The front caster of a robotic mower swivels without end, and must drop 10 mm by its own 1.9 N when the nose is lifted, so that a sensor notices. Heights are above the lawn. The part stands in the nylon fork's tapered bore, about 10 mm wide, from 85 to 100 mm. It runs in two plain bushes of 10.0 mm bore, at 103 to 118 and 136 to 151 mm, whose outer ends are flanged. On top it carries a 6 × 3 mm magnet, level with 165 mm when loaded. The nose rests on it with 58 N, and a kerb can knock the wheel with 300 N at 40 mm height. Dirt and rain reach it. One per mower, 15,000 a year.

A drop under 1.9 N leaves little to overcome friction, so play matters more than precision. The journal is 9.84 mm in bushes of 10.0 mm: 0.16 mm of play keeps it free with some dirt or in the cold.

I head it from stainless 304 wire, which needs no plating that could wear off in the bushes. The first blow upsets a 16 mm collar, 3 mm thick. Its top meets the lower bush's flange and carries the nose; its underside rests on the fork. The second blow sinks a 6.1 mm pocket for the magnet into the top.

A kerb knock bends the stem most just above the collar: 300 × 63 / 93.5 mm³ = 202 MPa, which cold-worked 304 stands.

The lower end is 9.96 mm and knurled, so it grips in the fork. A rolled groove for a circlip lies at 161 mm, 10 mm above the upper bush, and ends the drop.

The model, in CadQuery:

```python
"""Caster stem."""

import cadquery as cq

CASTER_DROP = 10
FORK_TOP = 100
STEM_TOP = 165
SLEEVE_Z = (104, 150)

STEM_R, STEM_GROOVE = 4.98, (9.6, SLEEVE_Z[1] + 1 + CASTER_DROP, 1.1)  # the groove of circlip DIN 471 10 x 1: diameter, z, width
STEM_JOURNAL_R = 4.92  # the stem drops through its pressed-in bushes by its own weight
STEM = [(0, 86), (4.4, 86), (STEM_R, 87), (STEM_R, FORK_TOP), (8, FORK_TOP), (8, SLEEVE_Z[0] - 1), (STEM_JOURNAL_R, SLEEVE_Z[0] - 1), (STEM_JOURNAL_R, STEM_TOP - 0.5), (4.5, STEM_TOP),
        (3.05, STEM_TOP), (3.05, STEM_TOP - 3), (0, STEM_TOP - 3)]


def groove_ring(d, z, width):
    return cq.Workplane("XY", origin=(0, 0, z)).circle(d / 2 + 2).circle(d / 2).extrude(width)


stem = (
    cq.Workplane("XZ")
    .polyline(STEM)
    .close()
    .revolve(360, (0, 0, 0), (0, 1, 0))
    .cut(groove_ring(*STEM_GROOVE))
)

result = stem
```
